Design the body that holds motor and upper bearing of a spin coater's spindle: 12,000 rpm, 150 N downward push, 200 a year.

Datum: spindle axis, deck underside; z up, mm. The deck, 9.53 thick, has a 44 bore and four M5 screws at radius 35 (0°, 90°...). Above it a plastic bowl with a 44.5 bore surrounds the body up to z 39.5; solvent must not pass between them.

Inside:
- stator 60 x 30, z −16 to −46, windings 7 beyond each end
- bearing 15 x 32 x 9, z 10 to 19, free to slide, under a wave spring 2 high
- shaft seal 24 x 5, top at z 32

On top, a collar with three M3 screws at radius 16.5 (90°, 210°, 330°). At z −70 an end shield with a 60 spigot, 3 high, carries the lower bearing; four M4 screws at radius 35, between the M5s. Motor leads leave forward at z −59 through an M12 x 1.5 gland, 15 across flats and 17.3 over the corners.

Fan air passes outside.

Both bearings must share one axis, and the stator must sit true to it. I turn the 60 mm stator bore and the 32 mm bearing seat in one chucking, and the end shield centres in that same bore. Spring, stator and bearing go in from the open lower end. 6061 aluminium leads the motor's heat out and is anodised against solvent.

The body is 80 mm across and 70 mm long, hung from the deck by four M5 threads 12 mm deep. Five grooves, 4 mm deep and 3 mm wide, give the fan's air more surface round the stator and leave 6 mm of wall.

A 44 mm nose rises through the deck to z 32. It holds the bearing, the spring's shoulder at z 21 and the shaft seal's seat, flush at the top. An O-ring groove at z 27 seals the nose in the bowl's bore.

For the gland, a flat 19 mm seat is cut into the round side.

CAD program (build123d, mm):

```python
"""Spindle housing. The upper bearing floats in its H6 seat, under the wave spring that preloads both bearings."""

from math import cos, radians, sin
from build123d import *

PITCH = {3: 0.5, 4: 0.7, 5: 0.8, 6: 1, 8: 1.25}
DRILL_POINT = 0.3  # length of a point of 118 degrees, in diameters
O_RING_GROOVE_W = {1.5: 2, 2: 2.7}  # by the cord
HOUSING_D, HOUSING_L, NOSE_D, NOSE_L, NOSE_BORE, BOLT_R = 80, 70, 44, 32, 21, 35
HOUSING_TAP = (5, 12)
SHIELD_TAP = (4, 10)
COLLAR_TAP = (3, 7.5)
COOLING_GROOVES, COOLING_GROOVE = range(-46, -20, 6), (4, 3)
STATOR_D = 60
STATOR_TOP = -16
END_TURNS = 7
UPPER_BEARING, UPPER_BEARING_Z, LIP_SEAL = (15, 32, 9), 10, (14, 24, 5)
UPPER_BEARING_TOP = UPPER_BEARING_Z + UPPER_BEARING[2]
GLAND_Z, GLAND_SEAT, GLAND_SEAT_D, GLAND_THREAD = -59, 38.5, 19, (12, 1.5)
WAVE_H = 2
WAVE_SEAT_Z = UPPER_BEARING_TOP + WAVE_H
COLLAR_BOLT_R = 16.5
COLLAR_RING_Z = NOSE_L - 5
COLLAR_RING_ROOT = 41.2


def circle_of(radius, count, start=0):
    return [(radius * cos(radians(start + 360 * i / count)), radius * sin(radians(start + 360 * i / count))) for i in range(count)]


HOUSING_SCREWS, SHIELD_SCREWS = circle_of(BOLT_R, 4), circle_of(BOLT_R, 4, 45)
COLLAR_SCREWS = circle_of(COLLAR_BOLT_R, 3, 90)
FLIP = Rot(180, 0, 0)
TO_FRONT = Rot(90, 0, 0)
BELOW = (Align.CENTER, Align.CENTER, Align.MAX)


def outline(*corners, plane=Plane.XY):
    """A polygon; a third number rounds that corner."""
    with BuildSketch(plane) as sketch:
        turn = sum(a[0] * b[1] - a[1] * b[0] for a, b in zip(corners, corners[1:] + corners[:1]))
        Polygon(*[c[:2] for c in (corners if turn > 0 else corners[::-1])], align=None)
        for corner in corners:
            if len(corner) == 3:
                fillet(sketch.vertices().sort_by_distance((*corner[:2], 0))[0], corner[2])
    return sketch.sketch


def profile(*corners):
    """Half the section of a turned piece, as radius and height."""
    return outline(*corners, plane=Plane.XZ)


def spots(points, z=0, turn=Location()):
    return [Pos(x, y, z) * turn for x, y in points]


def drill(places, d, depth):
    """Holes that end in the drill's point, running down each place's z."""
    with BuildPart() as tool:
        revolve(profile((0, 0), (d / 2, 0), (d / 2, -depth), (0, -depth - DRILL_POINT * d)), Axis.Z)
    with Locations(*places):
        add(tool.part, mode=Mode.SUBTRACT)


def bore(places, d, depth):
    """Flat-bottomed holes."""
    with Locations(*places):
        Cylinder(d / 2, depth, align=BELOW, mode=Mode.SUBTRACT)


def groove(root, start, width):
    """A turned groove, down to that radius and upward from that height."""
    revolve(profile((root, start), (2 * root, start), (2 * root, start + width), (root, start + width)), Axis.Z, mode=Mode.SUBTRACT)


def o_ring_groove(root_d, middle, cord):
    groove(root_d / 2, middle - O_RING_GROOVE_W[cord] / 2, O_RING_GROOVE_W[cord])


def core_size(d, pitch=None):
    return round(d - (pitch or PITCH[d]), 1)


def tap_hole_depth(depth, pitch):
    return round(depth + 3 * pitch, 1)


def tap(places, d, depth, pitch=None):
    """Blind threads, drilled three pitches deeper."""
    bore(places, d, depth)
    drill(places, core_size(d, pitch), tap_hole_depth(depth, pitch or PITCH[d]))


outer, nose, stator, seal, bearing = HOUSING_D / 2, NOSE_D / 2 - 0.02, STATOR_D / 2, LIP_SEAL[1] / 2, UPPER_BEARING[1] / 2
seal_seat, roof = NOSE_L - LIP_SEAL[2], STATOR_TOP + END_TURNS + 3
with BuildPart() as housing:
    revolve(profile((stator + 0.5, -HOUSING_L), (outer, -HOUSING_L), (outer, 0), (nose, 0), (nose, NOSE_L - 1), (nose - 1, NOSE_L), (seal + 0.3, NOSE_L),
                    (seal, NOSE_L - 0.8), (seal, seal_seat), (NOSE_BORE / 2, seal_seat), (NOSE_BORE / 2, WAVE_SEAT_Z), (bearing, WAVE_SEAT_Z),
                    (bearing, UPPER_BEARING_Z - 2), (bearing + 0.5, UPPER_BEARING_Z - 3), (bearing + 0.5, roof), (stator - 2, roof),
                    (stator - 2, STATOR_TOP), (stator, STATOR_TOP), (stator, 1 - HOUSING_L)), Axis.Z)
    for z in COOLING_GROOVES:
        groove(outer - COOLING_GROOVE[0], z, COOLING_GROOVE[1])
    o_ring_groove(COLLAR_RING_ROOT, COLLAR_RING_Z, cord=2)
    tap(spots(HOUSING_SCREWS), *HOUSING_TAP)
    tap(spots(SHIELD_SCREWS, -HOUSING_L, FLIP), *SHIELD_TAP)
    tap(spots(COLLAR_SCREWS, NOSE_L), *COLLAR_TAP)
    gland = [Pos(0, -outer, GLAND_Z) * TO_FRONT]
    bore(gland, GLAND_SEAT_D, outer - GLAND_SEAT)
    bore(gland, GLAND_THREAD[0], outer / 2)

result = housing.part
```
